When soup is heated in a microwave oven, a 6 mm hole in the lid lets the steam out. The part wanted here closes that hole for carrying and stays on the lid when open. Sizes are from the hole's axis and the floor of the recess round it.

- Recess: oval, 53 x 28 mm, centred on the hole, 1.7 mm deep. Nothing should stand above it when shut.
- Hole: through a 1.4 mm wall; 6 mm across in the lowest 0.5 mm, widening to 6.8 mm at the top.
- Socket for holding the part: 20 mm from the hole on the long axis, 4 mm across and 4 mm deep, with a 0.1 mm groove at a depth of 2.5 mm.
- Finger well: starts 6.5 mm from the hole, on the side away from the socket, and is 5.7 mm deep.
- One finger opens it with 20 N at most. It then stays open by itself while steam flows, and comes off for washing.
- Food contact, -20 to 100 °C; 300,000 a year.

One injection moulding in clarified polypropylene can be anchor, hinge and stopper together. The fixed end carries a 4.1 mm stud, 0.05 mm a side too thick for its socket, with a bead for the groove. It holds when the leaf is lifted, yet pulls out for washing.

A web 0.3 mm thick and 20 mm wide joins it to the leaf. The leaf is moulded raised by 27°, so the web tends to hold the vent open.

The plug is a tube with a 0.5 mm wall. At 6.06 mm across it seals in the 6 mm land at 1% of strain, and its tapered end finds the hole. Two nibs, 0.2 mm high, spring out under the hole's edge and keep the leaf shut.

The plate is 1.5 mm thick, so it lies 0.2 mm below the rim of the recess, with 0.3 mm of play round it. The leaf ends 12 mm past the hole's axis and overhangs the well by 5.5 mm, enough for a fingertip.

CAD program (FreeCAD, mm):

```python
"""Vent flap, as moulded: z up, y toward the socket.

The origin is in the middle of the hinge, 15 mm from the hole's axis and 1.35 mm above the floor of the recess.
FLOOR_Z and FLAP_Z are heights in the lid, of that floor and of this origin.
"""

import FreeCAD as App
import Part
from FreeCAD import Vector
from math import cos, radians, sin, tan

LID_WALL = 1.4
OVAL_A, OVAL_B, FLOOR_Z = 14, 26.5, 5.7
VENT_D = 6
VENT_LAND = 0.5
STUD_D, STUD_Y = 4, 20
WEB_T, WEB_R = 0.3, 0.5  # the living hinge, and the radii at its shoulders
FLAP_T, FLAP_PLAY, FLAP_WEB_W, FLAP_WEB_L = 1.5, 0.3, 20, 2.6
FLAP_Y, FLAP_OPEN = 15, 27
FLAP_Z = FLOOR_Z + FLAP_T - WEB_T / 2
LEAF_L, LEAF_END_R = 27, 21
PLUG_L, PLUG_WALL, PLUG_TAPER = 2.5, 0.5, 0.2  # the plug is a thin tube that tapers at its end
PLUG_BITE = 0.03  # it seals in the land of the steam hole by so much a side
NIB_H, NIB_AT, NIB_ARC = 0.2, LID_WALL + 0.5, 20  # two nibs on it snap out under the hole's edge, and hold the leaf shut
DIMPLE_D = 2.6  # the stud's hollow is a cone
STUD_L, STUD_BITE = 3.6, 0.05  # the stud is so much a side too thick for its socket, and pulls out for washing
BEAD_H, BEAD_AT, BEAD_L = 0.1, 2.5, 1  # its bead lies in a groove of the socket

ORIGIN, X, Z = Vector(0, 0, 0), Vector(1, 0, 0), Vector(0, 0, 1)


def beaded(r, length):
    """The flap's stud: a pin with a round bead and a chamfered end, hanging from the origin."""
    top = Vector(r, 0, BEAD_L / 2 - BEAD_AT)
    bottom = Vector(r, 0, -BEAD_L / 2 - BEAD_AT)
    bead = Part.Arc(top, Vector(r + BEAD_H, 0, -BEAD_AT), bottom).toShape()
    pin = Part.makePolygon([
        bottom,
        Vector(r, 0, 0.4 - length),
        Vector(r - 0.3, 0, -length),
        Vector(0, 0, -length),
        Vector(0, 0, 0),
        Vector(r, 0, 0),
        top,
    ])
    return Part.Face(Part.Wire([bead] + pin.Edges)).revolve(ORIGIN, Z, 360)


def ring(points, angle):
    """A closed outline of (x, z) points, revolved about the z axis."""
    outline = Part.makePolygon([Vector(x, 0, z) for x, z in points + points[:1]])
    return Part.Face(outline).revolve(ORIGIN, Z, angle)


def plug():
    """The hollow plug with a nib at each side, hanging from the origin."""
    r, end = VENT_D / 2 + PLUG_BITE, VENT_D / 2 - PLUG_TAPER
    tube = ring(
        [(r, 0), (r - PLUG_WALL, 0), (r - PLUG_WALL, -PLUG_L), (end, -PLUG_L), (r, VENT_LAND / 2 - LID_WALL)], 360
    )
    nib = ring(
        [(VENT_D / 2, -LID_WALL), (end, -LID_WALL), (end, -PLUG_L), (VENT_D / 2 + NIB_H, -NIB_AT)], NIB_ARC
    )
    for side in (0, 180):
        tube = tube.fuse(nib.rotated(ORIGIN, Z, side - NIB_ARC / 2))
    return tube


seat = FLOOR_Z - FLAP_Z
tilt = radians(FLAP_OPEN)
leaf = App.Rotation(X, -FLAP_OPEN)


def on_leaf(y, z):
    """The global place of a point given in the frame of the leaf."""
    return leaf.multVec(Vector(0, y, z))


oval = Part.Face(Part.Wire(Part.Ellipse(
    Vector(0, OVAL_B - FLAP_PLAY - FLAP_Y, 0),
    Vector(FLAP_PLAY - OVAL_A, -FLAP_Y, 0),
    Vector(0, -FLAP_Y, 0),
).toShape()))

# Fixed end; its edge leans along the pull of the mould
fixed_outline = oval.common(Part.makePlane(2 * OVAL_A, 2 * OVAL_B, Vector(-OVAL_A, FLAP_WEB_L / 2, 0)))
fixed_end = fixed_outline.Faces[0].extrude(Vector(0, -FLAP_T * tan(tilt), -FLAP_T))
fixed_end = fixed_end.translated(Vector(0, 0, WEB_T / 2))

# Leaf, raised as it is moulded
leaf_end = Part.Face(Part.Wire(Part.makeCircle(LEAF_END_R, Vector(0, LEAF_END_R - LEAF_L, 0))))
leaf_outline = oval.common(leaf_end).common(
    Part.makePlane(2 * OVAL_A, 2 * OVAL_B, Vector(-OVAL_A, -FLAP_WEB_L / 2 - 2 * OVAL_B, 0))
)
raised_leaf = leaf_outline.Faces[0].extrude(Vector(0, 0, -FLAP_T))
raised_leaf = raised_leaf.translated(Vector(0, 0, WEB_T / 2)).rotated(ORIGIN, X, -FLAP_OPEN)

# Web, blended into both on its underside
bend = 1 * tan(tilt / 2)  # from the corner to the ends of the bend, of radius 1


def bend_arc(z):
    """The arc of the bend at a height z in the web, from the fixed end to the leaf."""
    r = 1 - z
    middle = Vector(0, bend - r * sin(tilt / 2), 1 - r * cos(tilt / 2))
    return Part.Arc(Vector(0, bend, z), middle, on_leaf(-bend, z)).toShape()


under = [Vector(0, FLAP_WEB_L, -WEB_T / 2), Vector(0, bend, -WEB_T / 2)]
over = [Vector(0, bend, WEB_T / 2), Vector(0, FLAP_WEB_L, WEB_T / 2)]
tip = [
    on_leaf(-bend, -WEB_T / 2),
    on_leaf(-FLAP_WEB_L, -WEB_T / 2),
    on_leaf(-FLAP_WEB_L, WEB_T / 2),
    on_leaf(-bend, WEB_T / 2),
]
web_outline = Part.Wire(
    [Part.makeLine(*under), bend_arc(-WEB_T / 2)]
    + Part.makePolygon(tip).Edges
    + [bend_arc(WEB_T / 2), Part.makeLine(*over), Part.makeLine(over[1], under[0])]
)
web = Part.Face(web_outline).extrude(Vector(FLAP_WEB_W, 0, 0)).translated(Vector(-FLAP_WEB_W / 2, 0, 0))

flap = web.fuse(fixed_end).fuse(raised_leaf).removeSplitter()
shoulders = [
    min(flap.Edges, key=lambda edge: edge.CenterOfMass.distanceToPoint(point))
    for point in (Vector(0, FLAP_WEB_L / 2, -WEB_T), on_leaf(-FLAP_WEB_L / 2, -WEB_T))
]
flap = flap.makeFillet(WEB_R, shoulders)

# Stud and plug
stud_seat = Vector(0, STUD_Y - FLAP_Y, seat)
flap = flap.fuse(beaded(STUD_D / 2 + STUD_BITE, STUD_L).translated(stud_seat))
flap = flap.cut(Part.makeCone(0.4, DIMPLE_D / 2, FLAP_T, stud_seat))
flap = flap.fuse(plug().translated(Vector(0, -FLAP_Y, seat)).rotated(ORIGIN, X, -FLAP_OPEN))

result = flap.removeSplitter()
Part.show(result)
```
